- One block, used at both wrists, neck and head, holds a standard servo and the bearings that spare its shaft.
- Datum: the output axis, on the face where the servo's ears bear; z away from the servo, x toward its short end.
- Servo: case 40.4 × 20 mm, centred at x −10.1 and standing 7.5 mm past the face, its collar 9.1 mm. Ear screws M4 at x 14.65 and −34.85, y ±5.
- Two 6802 bearings (15 × 24 × 5 mm) carry a hub. Its flange, 35 mm, begins at z 24.5; its neck is 17 mm.
- Side plates at y ±27: M4 screws at x ±11, z 11.75; 5 mm pins at x ±5, z 17.5, entering 8 mm.
- Neck mounting: M4 screws from the servo's side at x 0, y ±20.
- Head mounting: the side at y 27 stands on a disc, held by M4 screws at x ±11, z 11.75.
- Load at a wrist: 2.6 N m across the axis, 3.2 N m about it.
- 80 a year.

Three ways of mounting and a bearing seat in one piece call for a milled block. I take 6061-T6 plate and make it 23.5 mm high, 1 mm short of the hub's flange.

A pocket 43 × 22 mm and 9.5 mm deep swallows the servo's case and collar. Beyond it the bore is 23.99 mm for a light press, and both bearings go in from the servo's side against a 2 mm lip. Within the pocket's depth the bore opens to 25 mm, so they pass freely. The lip's 21 mm hole clears the hub's neck.

The body is 54 mm wide to fill the space between the side plates. Behind x −20 it narrows to 30 mm, since only the rear ear needs support there. The sides have M4 threads 10 mm deep, and pin holes that take the torque off the screws.

The thinnest place is the 1 mm between the 25 mm bore and the front ear threads; they should be tightened with care.

The model, in build123d:

```python
"""Servo block."""

import math
from build123d import *

PITCH = {2: 0.4, 3: 0.5, 4: 0.7, 5: 0.8, 6: 1, 8: 1.25}
LEAD_IN = 0.4
TIGHT = 0.01
SIDE_THREAD = 10
EAR_THREAD = 8
PIN_D, PIN_L = 5, 12  # spring pins carry the torque between side plate and block
LIP_BORE = 21  # behind a bearing of 24
FAR = 400
EAR_HOLES = [(x, y) for x in (14.65, -34.85) for y in (5, -5)]  # standard servo, 49.5 x 10
IDLER_BEARING = (8, 16, 5)
CHEEK_T = 4
BLOCK_W, BLOCK_H, BLOCK_NOSE, BLOCK_TAIL, BLOCK_LIP = 54, 23.5, 19.5, 39.5, 2
BLOCK_SIDE_X, BLOCK_FOOT_Y, BLOCK_PIN = 11, 20, (5, 17.5)
HUB_BEARING = (15, 24, 5)  # 6802, in pairs


def rounded_outline(corners, radius, z=0):
    """A closed outline with a radius, or one of a list, at every corner."""
    points, arcs = [Vector(x, y, z) for x, y in corners], []
    radii = radius if isinstance(radius, list) else [radius] * len(points)
    for a, b, c, r in zip(points[-1:] + points[:-1], points, points[1:] + points[:1], radii):
        u, v = (a - b).normalized(), (c - b).normalized()
        half = math.radians(u.get_angle(v)) / 2
        arcs.append((b + u * (r / math.tan(half)), b + (u + v).normalized() * (r / math.sin(half) - r), b + v * (r / math.tan(half))) if r else (b, b, b))
    edges = []
    for arc, following, r in zip(arcs, arcs[1:] + arcs[:1], radii):
        if r:
            edges.append(Edge.make_three_point_arc(*arc))
        edges.append(Edge.make_line(arc[2], following[0]))
    return Wire(edges)


def outline(corners, radius=0):
    face = Face(rounded_outline(corners, radius))
    return face if face.normal_at().Z > 0 else -face


def along_z(face, z0, z1):
    return Solid.extrude(Plane.XY.offset(z0) * face, (0, 0, z1 - z0))


def peg(at, way, d, length):
    return Solid.make_cylinder(d / 2, length, Plane(at, z_dir=way))


def holes(plane, points, d, depth=FAR):
    """Plain holes into the part being built, from the plane against its normal."""
    add([peg(plane.from_local_coords(p), -plane.z_dir, d, depth) for p in points], mode=Mode.SUBTRACT)


def tapped(plane, points, size, depth):
    """Blind threads, drilled three pitches deeper."""
    holes(plane, points, size, depth)
    holes(plane, points, round(size - PITCH[size], 1), depth + 3 * PITCH[size])


def lead_in(plane, d):
    add(Solid.make_cone(d / 2 + LEAD_IN, d / 2 - LEAD_IN, 2 * LEAD_IN, Plane(plane.origin, z_dir=-plane.z_dir)), mode=Mode.SUBTRACT)


def face_y(y, way):
    """A face across y that looks along way; its coordinates are x, z when way is -1."""
    return Plane((0, y, 0), x_dir=(-way, 0, 0), z_dir=(0, way, 0))


def face_z(z, way=1):
    """A face across z; its coordinates are x, y when way is 1, and x, -y when it is -1."""
    return Plane((0, 0, z), x_dir=(1, 0, 0), z_dir=(0, 0, way))


def corners(length, width, x=0, y=0):
    return [(x + a * length / 2, y + b * width / 2) for a, b in ((1, 1), (-1, 1), (-1, -1), (1, -1))]


def pair(x, z):
    return [(x, z), (-x, z)]


BLOCK_FEET = [(0, BLOCK_FOOT_Y), (0, -BLOCK_FOOT_Y)]
HUB_SEAT, CHEEK_SEAT = (bearing[1] - TIGHT for bearing in (HUB_BEARING, IDLER_BEARING))
SERVO_POCKET = (43, 22, 3, -10.1, 9.5)  # length, width, corner, centre, depth
SEAT_RELIEF = 25  # the bearings pass the pocket's depth freely

half = BLOCK_W / 2
edge, radii = [(BLOCK_NOSE, half), (-20, half), (-20, 15), (-BLOCK_TAIL, 15)], [3, 3, 6.5, 3]
length, width, corner, centre, depth = SERVO_POCKET
with BuildPart() as block:
    with BuildSketch():
        add(outline(edge + [(x, -y) for x, y in edge[::-1]], radii + radii[::-1]))
    extrude(amount=BLOCK_H)
    add(along_z(outline(corners(length, width, centre), corner), 0, depth), mode=Mode.SUBTRACT)
    under = face_z(0, -1)
    holes(under, [(0, 0)], HUB_SEAT, BLOCK_H - BLOCK_LIP)  # two 6802 bearings
    holes(under, [(0, 0)], SEAT_RELIEF, depth)
    lead_in(face_z(depth, -1), HUB_SEAT)
    holes(under, [(0, 0)], LIP_BORE)
    tapped(under, EAR_HOLES + BLOCK_FEET, 4, EAR_THREAD)
    for way in (1, -1):
        tapped(face_y(way * half, way), pair(BLOCK_SIDE_X, BLOCK_H / 2), 4, SIDE_THREAD)
        holes(face_y(way * half, way), pair(*BLOCK_PIN), PIN_D, PIN_L - CHEEK_T + 1)

result = block.part
```
